- Needed: 80 a year, two in each robot wheel module, one at each rear corner.
- Purpose: holds a bottom guard at a fixed distance under the main plate.
- Datum (right-hand corner): steering axis, y to the rear, z = 0 at the guard's top. The plate's underside is at z 31.
- Both neighbours have screw holes for M4 at x 55, y 30.5 and 40.5, and a peg 2.4 across and 1.6 long at x 55, y 35.5. The left corner is the mirror image.
- Plate and guard end at x 60 and y 45.5.
- A gear of 12.6 mm tip radius turns about x 44.5, y 14.5. A connector reaches out to x 49.5.
- Load: up to 31 N sideways at the guard, from a gear's bearing.
- Dry indoor use, 5 to 35 °C.

This is a short column between two fixed faces, and the nearby gear decides its plan. A block from x 50 to 60 and y 25.5 to 45.5 surrounds both screws and stays 0.5 mm off the connector. A square inner corner would come within 12.3 mm of the gear's axis and foul its 12.6 mm tips. Rounding the corners to 3 mm opens a gap of 0.8.

PETG is printed upright, so the holes come out round. That puts bending across the layers, but the load is small: if one standoff took all 31 N over its 31 mm height, the drilled end face would still see under 10 MPa.

The 3.5 mm pilot holes run right through, and screws from both ends form their threads in them. Both ends have the same 2.6 mm peg hole, 2.2 deep. The right-hand piece, turned over, is therefore the left-hand one, and one print file serves both corners.

CAD program (FreeCAD, mm):

```python
"""Rear standoff."""

import FreeCAD as App
import Part
from FreeCAD import Vector

PILOT = {3: 2.6, 4: 3.5, 5: 4.3}  # holes in which a screw forms its own thread
PEG_HOLE = 2.6
PEG_DEPTH = 2.2
GUARD_Z = 6.2
GUARD_T = 4
HOUSING_Z = 23.4
HOUSING_H = 8.4
ARC_Z = HOUSING_Z + HOUSING_H
ARC_H = 9.4
PLATE_Z = ARC_Z + ARC_H
GUARD_TOP = GUARD_Z + GUARD_T
HALF_WIDTH, REAR_Y, REAR_CORNER_R = 60, 45.5, 3
STANDOFF_H = PLATE_Z - GUARD_TOP
STANDOFF_X = 55
REAR_SCREW_Y = (30.5, 40.5)
REAR_STANDOFF_X, REAR_STANDOFF_Y = 50, 25.5
REAR_PEG = (STANDOFF_X, 35.5)

LEAD = 0.3
UP, DOWN = Vector(0, 0, 1), Vector(0, 0, -1)


def lead_in(d, start, direction):
    """The cone that widens the mouth of a hole."""
    return Part.makeCone(d / 2 + LEAD, d / 2, LEAD, start, direction)


def bore(d, depth, start, direction):
    """The room of a hole that runs from start along direction, with a lead-in."""
    shaft = Part.makeCylinder(d / 2, depth - LEAD, start + direction * LEAD, direction)
    return shaft.fuse(lead_in(d, start, direction))


def standoff(plan, screw_xy, peg_xy):
    """Both ends are alike, and the pilot holes go right through: the left one is the right one turned over."""
    post = plan.extrude(Vector(0, 0, STANDOFF_H))
    upright = [
        e for e in post.Edges
        if len(e.Vertexes) == 2 and abs(e.BoundBox.ZLength - STANDOFF_H) < 0.01
    ]
    post = post.makeFillet(REAR_CORNER_R, upright)
    for x, y in screw_xy:
        hole = bore(PILOT[4], STANDOFF_H - LEAD, Vector(x, y, 0), UP)
        post = post.cut(hole.fuse(lead_in(PILOT[4], Vector(x, y, STANDOFF_H), DOWN)))
    x, y = peg_xy
    for z, direction in ((0, UP), (STANDOFF_H, DOWN)):
        post = post.cut(bore(PEG_HOLE, PEG_DEPTH, Vector(x, y, z), direction))
    return post


plan = Part.makePlane(
    HALF_WIDTH - REAR_STANDOFF_X,
    REAR_Y - REAR_STANDOFF_Y,
    Vector(REAR_STANDOFF_X, REAR_STANDOFF_Y, 0),
)

result = standoff(plan, [(STANDOFF_X, y) for y in REAR_SCREW_Y], REAR_PEG)
Part.show(result)
```
